Between the motor and the disc of a drone's rotary sprayer sits a plate that closes the housing and has to keep the motor cool. The motor draws up to 200 W and delivers 167 W.

Zero is the plate's upper face, on the motor's axis. The motor is 36 mm across and stands there; it has M3 threads 12.5 mm out at 90° and 270°, and its 8 mm shaft passes down. The plastic housing, 66 mm across, has pilots for 3.5 mm screws at 38 mm radius, at 60°, 180° and 300°. At 0°, 26 mm out, an 8 mm steel pipe comes down through the plate and must be held upright; it carries cool spray liquid. Below, an 80 mm disc spins with its top 13 mm under zero.

Air from the rotor washes the outside, with chemical mist in it. We build 3,000 a year.

About 33 W of heat has to leave the motor through this plate, so it must be metal. In A380, 3 mm thick, the drop from the motor's edge at 18 mm radius to the rim at 46 mm is at most 33 × ln(46/18) / (2π × 96 × 0.003) = 17 K. A plastic plate would conduct hundreds of times less.

I make it 92 mm across, wider than housing and disc, so that the rim stands in the rotor's air. The rim turns down to 6 mm below zero, which stiffens it and still leaves 7 mm to the disc.

A 9 mm high boss gives the feed pipe a long seat, where it is glued and also takes heat into the liquid. The shaft hole is 10 mm, 1 mm clear all round. Die casting forms plate, rim and boss at once; the holes are drilled in a jig. Powder coat resists the chemicals, but the seats of motor and pipe are masked, since paint would hold back heat.

The model, in CadQuery:

```python
"""Atomizer base."""

import math
import cadquery as cq

FEED_D = 8
ATOMIZER_SCREW_R = 38
FEED_R = 26


def sin(degrees):
    return math.sin(math.radians(degrees))


def cos(degrees):
    return math.cos(math.radians(degrees))


def tan(degrees):
    return math.tan(math.radians(degrees))


ATOMIZER_SCREWS = [(ATOMIZER_SCREW_R * cos(a), ATOMIZER_SCREW_R * sin(a)) for a in (60, 180, 300)]
SPINNER_SCREWS = [(0, -12.5), (0, 12.5)]
FEED_BOSS = 9


def base_casting():
    """The motor is bedded on it in paste; it sheds the heat to the rotor's wash and to the liquid in the feed pipe."""
    boss = cq.Solid.makeCone(7, 7 - FEED_BOSS * tan(2), FEED_BOSS, pnt=cq.Vector(FEED_R, 0, 0))
    return (
        cq.Workplane("XZ")
        .polyline([(0, 0), (46, 0), (45.8, -6), (43.5, -6), (43, -3), (0, -3)])
        .close()
        .revolve(360, (0, 0), (0, 1))
        .union(cq.Workplane(obj=boss))
    )


result = (
    base_casting()
    .copyWorkplane(cq.Workplane("XY", origin=(0, 0, FEED_BOSS)))
    .pushPoints([(0, 0)])
    .hole(10)
    .pushPoints([(FEED_R, 0)])
    .hole(FEED_D + 0.1)
    .pushPoints(ATOMIZER_SCREWS)
    .hole(4)
    .pushPoints(SPINNER_SCREWS)
    .hole(3.4)
)
```
